Each leg of a small walking robot turns on two bearings. The upper one is a servo; we need the lower one, at the foot of the leg's upright plate.

With the hip axis as datum and y toward the upright plate (mm):
- A fixed M3 screw stands on the axis. The leg swings on it and must be free to float along it.
- Sideways load on the screw is up to 8 N.
- The upright plate's face is at y = 6.2, and it is 3 thick. It offers slots for 3 mm tabs at x = −5 to 4.5 and 10.5 to 15, with an M2 × 8 screw through it at x = 7.5.
- Flat servo leads are tied down on top near x = 13, away from the upright plate, with a 2.5 mm cable tie.
- It must unscrew for repair.
- Dry indoor use, 3,000 a year, low cost.

With only 8 N at the bearing, a plain hole in a plate is enough. I laser-cut the part from 3 mm acrylic and let a 3.2 mm hole turn directly on the M3 screw. Nothing clamps it along the axis, so it floats as asked. The hole will wear on the thread in time, and a new plate costs little.

The sheet round the hole is at least 4 mm wide. The inner corner is swept away in an 11 mm radius, and the outer one has 2 mm.

Two tabs enter the upright plate. Between them, at x = 7.5, a T-slot holds an M2 nut for the screw that draws the joint tight. It can be undone as often as needed.

For the leads there is a 3.5 × 3 mm slot at x = 13. It leaves a 4.5 mm web to the free edge, and the cable tie goes through the slot and round that web.

The part in FreeCAD (millimetres):

```python
"""Pivot plate."""

import FreeCAD as App
import Part
from FreeCAD import Vector

T = 3  # acrylic sheet
M3, M2 = 3, 2
M3_HOLE = 3.2
M2_HOLE = 2.2
NUT_AF, NUT_T = {M3: 5.5, M2: 4}, {M3: 2.4, M2: 1.6}
NUT_PLAY, T_SLOT_NECK, T_SLOT_DEPTH = 0.3, 2.5, 5.6
PLATE_W = 6.2
PIVOT_TABS = ((-5, 4.5), (10.5, 15))
PIVOT_BOLT_U = 7.5
PIVOT_PLATE_R, PIVOT_PLATE_U, PIVOT_PLATE_W, PIVOT_PLATE_CORNER_R = 7, 18, -11, 2
TIE_SPAN = 4.5
TIE_SLOT = (3.5, 3)
LEG_TIE_U = 13
LEG_TIE_W = PIVOT_PLATE_W + TIE_SPAN / 2


def t_slot(u):
    """Way for an M2 screw in from the leg plate, and the pocket for its nut."""
    way = Part.makeBox(M2_HOLE, T_SLOT_DEPTH, T, Vector(u - M2_HOLE / 2, PLATE_W - T_SLOT_DEPTH, 0))
    width, height = NUT_AF[M2] + NUT_PLAY, NUT_T[M2] + NUT_PLAY
    pocket = Part.makeBox(width, height, T, Vector(u - width / 2, PLATE_W - T_SLOT_NECK - height, 0))
    return way.fuse(pocket)


def fillet_corner(shape, x, y, radius):
    corner = Vector(x, y, T / 2)
    edges = [e for e in shape.Edges if e.CenterOfMass.distanceToPoint(corner) < 1e-4]
    return shape.makeFillet(radius, edges)


tabs = [Part.makeBox(end - start, T, T, Vector(start, PLATE_W, 0)) for start, end in PIVOT_TABS]
slot = t_slot(PIVOT_BOLT_U)

plate = Part.makeBox(
    PIVOT_PLATE_R + PIVOT_PLATE_U, PLATE_W - PIVOT_PLATE_W, T, Vector(-PIVOT_PLATE_R, PIVOT_PLATE_W, 0)
)
plate = fillet_corner(plate, -PIVOT_PLATE_R, PIVOT_PLATE_W, -PIVOT_PLATE_W)
plate = fillet_corner(plate, PIVOT_PLATE_U, PIVOT_PLATE_W, PIVOT_PLATE_CORNER_R)
plate = plate.multiFuse(tabs).removeSplitter()
plate = plate.cut(Part.makeCylinder(M3_HOLE / 2, T))
plate = plate.cut(slot)
# a cable tie goes through here and round the edge
tie_slot = Part.makeBox(
    TIE_SLOT[0], TIE_SLOT[1], T, Vector(LEG_TIE_U - TIE_SLOT[0] / 2, LEG_TIE_W + TIE_SPAN / 2, 0)
)
plate = plate.cut(tie_slot)

result = plate.removeSplitter()
Part.show(result)
```
